The robot's head, about 1 kg with its laser scanner, sticks out in front of the trunk and needs something to hang on. Datum: trunk centre at the height of the roll axes; x forward, y left, z up.

The trunk's front plate ends at x = 277. M4 screws come through it at y = ±5.5, z = 51. A thin wall behind the nose bears at x = 400 and has the same two holes.

The nose's hood rests on top at z = 60. Through it, M4 screws from below reach the scanner at x = 336 and 380, y = 0. The scanner's lead comes down at x = 358 through a 12 mm hole.

The legs swing close by, so stay within 15 mm of the middle plane and above z = 40. Allow three times the head's weight for hard steps. Twenty a year.

Everything lies on one straight line, so a piece of flat bar is enough: 6061, 25 × 20 mm from stock, milled to 22 × 16 mm and 123 mm long, then drilled and tapped in a jig.

Strength doesn't set the section. Thirty newtons at 100 mm is 3 N m, and 22 × 16²/6 = 939 mm³ brings that to 3 MPa. The holes set it. The 12 mm lead hole leaves 5 mm of metal on each side, and the two end threads, 11 mm apart, keep 3.5 mm to the flanks.

The height of 16 mm gives the joint at the trunk a lever. The screws sit 7 mm above the lower edge, so the same 3 N m pulls them with about 215 N each, little for an M4.

Both ends have the same pair of M4 threads, 10 mm deep. The scanner's screws pass straight through, and clamp hood and scanner to the beam together.

CAD program (CadQuery, mm):

```python
"""Neck beam."""

import cadquery as cq

HIP_PITCH = 335
CLEAR = {3: 3.4, 4: 4.5}
ROLL_FACE = -63
SEAT_T = 5
MIDDLE_X = ROLL_FACE + SEAT_T
END_X = HIP_PITCH + MIDDLE_X
FRAME_Z = 57
DECK_T = 3
END_TAP = 10
DECK_Z = FRAME_Z + DECK_T
NECK_W, NECK_H, NECK_END, NECK_SCREW = 22, 16, 400, (5.5, 51)
SCANNER_X = 358
SCANNER_HOLES = 44
LEAD_HOLE = 12


def both_sides(y, z):
    return [(y, z), (-y, z)]


NECK_SCREWS = both_sides(*NECK_SCREW)
SCANNER_SCREWS = [(SCANNER_X + end * SCANNER_HOLES / 2, 0) for end in (-1, 1)]

beam = (
    cq.Workplane("YZ", origin=(END_X, 0, 0))
    .center(0, DECK_Z - NECK_H / 2)
    .rect(NECK_W, NECK_H)
    .extrude(NECK_END - END_X)
)
beam = (
    beam.faces(">Z")
    .workplane(origin=(0, 0, 0))
    .pushPoints(SCANNER_SCREWS)
    .hole(CLEAR[4])
)
beam = (
    beam.faces(">Z")
    .workplane(origin=(0, 0, 0))
    .pushPoints([(SCANNER_X, 0)])
    .hole(LEAD_HOLE)
)
for end in ("<X", ">X"):
    beam = (
        beam.faces(end)
        .workplane(origin=(0, 0, 0))
        .pushPoints(NECK_SCREWS)
        .hole(4, END_TAP)
    )

result = beam
```
